Four of these in each floodlight press the front glass onto its soft gasket, which makes 80,000 a year, in sun and rain. With the glass's outer face as datum, the pane is 4 mm thick and has an 11 mm hole; through it runs a steel sleeve, 8 mm outside, that ends 3.9 mm above the face and carries the force of an M5 countersunk screw, whose 11.2 mm head finishes 6 mm above the face. The part takes only the gasket's push, must keep steel off the glass, and has to stay within 12 mm of the screw's axis to leave the light clear.

Hard metal on tempered glass is the risk here, and the load is small because the sleeve takes the screw's force. Black, UV-stable PA6 suits both points, and it is injection moulded.

The head is 21 mm across and 6 mm high, so it ends level with the screw. A 90° countersink at the top holds it under the screw's head. It bears on the glass through a ring from 16 to 21 mm diameter, well away from the edge of the hole.

Inside that ring the underside is hollowed 2.4 mm deep, which avoids a thick lump that would sink in moulding. A thin stem, about 10.2 mm outside and 8.2 mm inside, reaches 3.8 mm into the 4 mm pane. It separates sleeve and glass without touching the gasket behind. The top edge is rounded by 1 mm.

The model, in OpenSCAD:

```openscad
// Button. Bears on the glass at z = 0; its stem keeps the sleeve off the glass.

$fn = 96;

GLASS_T = 4;
BUTTON_D = 21;
BUTTON_TOP = 15;
BUTTON_H = 6;
BUTTON_SINK = 1.55;
STEM_D = 10;
SLEEVE_D = 8;

stem = GLASS_T - 0.2;
bore_r = SLEEVE_D / 2 + 0.1;

// [radius, height, corner fillet]
section = [
    [5.6, BUTTON_H, 0],
    [BUTTON_TOP / 2, BUTTON_H, 1],
    [BUTTON_D / 2 - 0.1, 1, 0],
    [BUTTON_D / 2, 0, 0],
    [8, 0, 0],
    [6.9, 2.4, 0.7],
    [5.4, 2.4, 0.7],
    [STEM_D / 2 + 0.1, 0, 0],
    [STEM_D / 2 + 0.05, -stem, 0],
    [bore_r + 0.05, -stem, 0],
    [bore_r - 0.05, BUTTON_H - BUTTON_SINK, 0],
];

function xy(p) = [p[0], p[1]];
function unit(v) = v / norm(v);

// Arc of radius r that rounds corner p between its neighbours a and b
function fillet(a, p, b, r) =
    let (
        u = unit(a - p),
        v = unit(b - p),
        half = acos(u * v) / 2,
        centre = p + unit(u + v) * r / sin(half),
        from = p + u * r / tan(half) - centre,
        start = atan2(from[1], from[0]),
        sweep = sign(cross(v, u)) * (180 - 2 * half),
        steps = ceil($fn * abs(sweep) / 360)
    )
    [for (i = [0 : steps])
        let (t = start + sweep * i / steps)
        centre + r * [cos(t), sin(t)]];

function rounded(pts) =
    let (n = len(pts))
    [for (i = [0 : n - 1])
        let (p = pts[i])
        each p[2] > 0
            ? fillet(xy(pts[(i + n - 1) % n]), xy(p), xy(pts[(i + 1) % n]), p[2])
            : [xy(p)]];

module button() {
    rotate_extrude()
        polygon(rounded(section));
}

button();
```
